Design the sliding plate that carries the front idler of a rubber track and sets the belt's tension. Distances run aft from the idler's axle in its nominal place.

- Lies flat on the hull's side. The axle screws in with an M20 x 1.5 thread and seats on the outer face.
- Two fixed 10 mm dowels at 48 and 112 mm, projecting 9 mm from the hull, guide it. Two M8 screws at 66 and 130 mm clamp it. All four lie level with the axle.
- Travel: 16 mm forward to tension, 6 mm back to fit the belt.
- An M8 push screw bears on the aft end. Its block begins at 167 mm.
- The idler's hub, 92 mm across, turns 23 mm off the hull's side.
- Loads at the wheel's middle, 45 mm off the hull: 1,270 N aft from belt pull in reverse, 400 N upward.
- Mud and water; 200 a year.

Guiding and clamping can share openings. Each dowel stands 18 mm from a screw, so one 10.1 mm slot, with 40 mm between its end centres, takes both through the whole travel. Two slots do the work of four, and 14 mm of metal stays between them.

I make the plate 182 x 44 x 12 mm. The belt's pull acts 39 mm outside its mid-plane and bends it by 1,270 x 39 = 50 N m. Across a slot the section modulus is 33.9 x 12²/6 = 814 mm³, so the stress is about 61 MPa. With the idler fully forward, the upward load puts 400 x 128/64 = 800 N on the nearer dowel, or 9 MPa on the slot's flank.

Milled 7075 gives hard flanks for the wheel's blows and a strong thread for the axle, which engages over 9 mm. The aft end stops at 160 mm, which leaves 1 mm to the block when the slide is right back.

CAD program (CadQuery, mm):

```python
"""Tensioner slide. x runs aft from the axle's nominal place, and z outward, with the hull's side at z = 200."""

import cadquery as cq

HULL_X = 200
SLIDE_T, SLIDE_Y, SLIDE_SCREWS_Y, SLIDE_DOWELS_Y = 12, (-22, 160), (66, 130), (48, 112)  # one screw behind the wheel's windows, one beyond its rim
SLIDE_SLACKEN, SLIDE_TAKE_UP = 6, 16  # the take-up is 1.8% of the belt

result = (
    cq.Workplane("XY", origin=(0, 0, HULL_X))
    .moveTo(sum(SLIDE_Y) / 2, 0)
    .rect(SLIDE_Y[1] - SLIDE_Y[0], 44)
    .extrude(SLIDE_T)
    .edges("|Z")
    .fillet(8)
)
result = result.cut(cq.Workplane("XY", origin=(0, 0, HULL_X)).circle(20 / 2).extrude(SLIDE_T))

for pair in zip(SLIDE_DOWELS_Y, SLIDE_SCREWS_Y):  # the dowels guide it and take the wheel's blows
    start, end = min(pair) - SLIDE_SLACKEN, max(pair) + SLIDE_TAKE_UP
    result = result.cut(
        cq.Workplane("XY", origin=((start + end) / 2, 0, HULL_X))
        .slot2D(end - start + 10.1, 10.1)
        .extrude(SLIDE_T)
    )
```
